Please design the piece that joins a manipulator's wrist to the hydraulic motor that rolls its hand.

Datum is the wrist's pitch axis. Two side plates, 66 mm high and 82 mm apart inside, reach 74 mm out from it; they can be drilled for screws from outside. The pitch actuator between them is a drum of 45 mm radius. The roll motor faces outward from the piece. It has a 20 mm spigot, 4 mm high, and four M6 threads, 14 mm deep, on a 24 mm radius, two of them in line with the pitch axis.

The actuator can put 160 N m through the joint. The motor must be removable with the side plates in place. Sea water; twelve a year.

The piece is a plain block, 70 x 82 x 16 mm, milled from 6061 and anodised. It fills the space between the side plates and sits from 56 to 72 mm out, 11 mm clear of the actuator's drum.

The motor centres in a reamed 20 mm hole and is held by four M6 screws from behind, through 16 mm of metal; M6 x 25 leaves 9 mm in its threads.

Only 5 mm stays free between their heads and the drum, too little for a key, so the motor comes out together with the block.

For that, each side has two M6 threads, 44 mm apart and 20 mm deep, whose screws are undone from outside. If the full 160 N m goes through these four screws as shear, each takes 160 / (2 x 0.044) = 1.8 kN, or 90 MPa. They stand 22 mm off the middle, where they pass the motor's screw holes. The thickness leaves 5 mm of metal on both sides of each thread.

The part in FreeCAD (millimetres):

```python
"""Wrist block. z = 0 is the face that the motor sits on, 72 mm out from the pitch axis; z points outward, y runs along the pitch axis."""

import FreeCAD as App
import Part
from FreeCAD import Vector
from math import cos, radians, sin

SIDES = (-1, 1)  # toward each side plate


def polar(r, angle):
    return Vector(r * cos(radians(angle)), r * sin(radians(angle)), 0)


def circle_of(r, count, start=0):
    return [polar(r, start + 360 * k / count) for k in range(count)]


FORK = 41
PILOT_D = 20
WRIST_BLOCK_T = 16
WRIST_H = 66
WRIST_SCREW_Z = 22
ROTATOR_SCREWS = circle_of(24, 4)
DOWN = Vector(0, 0, -1)


def holes(spots, direction, d, depth):
    return [Part.makeCylinder(d / 2, depth, spot, direction) for spot in spots]


CENTRE = [Vector(0, 0, 0)]

part = Part.makeBox(WRIST_H + 4, 2 * FORK, WRIST_BLOCK_T, Vector(-(WRIST_H + 4) / 2, -FORK, -WRIST_BLOCK_T))
cutters = holes(ROTATOR_SCREWS, DOWN, 6.6, WRIST_BLOCK_T)
cutters += holes(CENTRE, DOWN, PILOT_D, WRIST_BLOCK_T)
for side in SIDES:
    spots = [Vector(x, side * FORK, -WRIST_BLOCK_T / 2) for x in (-WRIST_SCREW_Z, WRIST_SCREW_Z)]
    cutters += holes(spots, Vector(0, -side, 0), 6, 20)  # M6

result = part.cut(cutters)
Part.show(result)
```
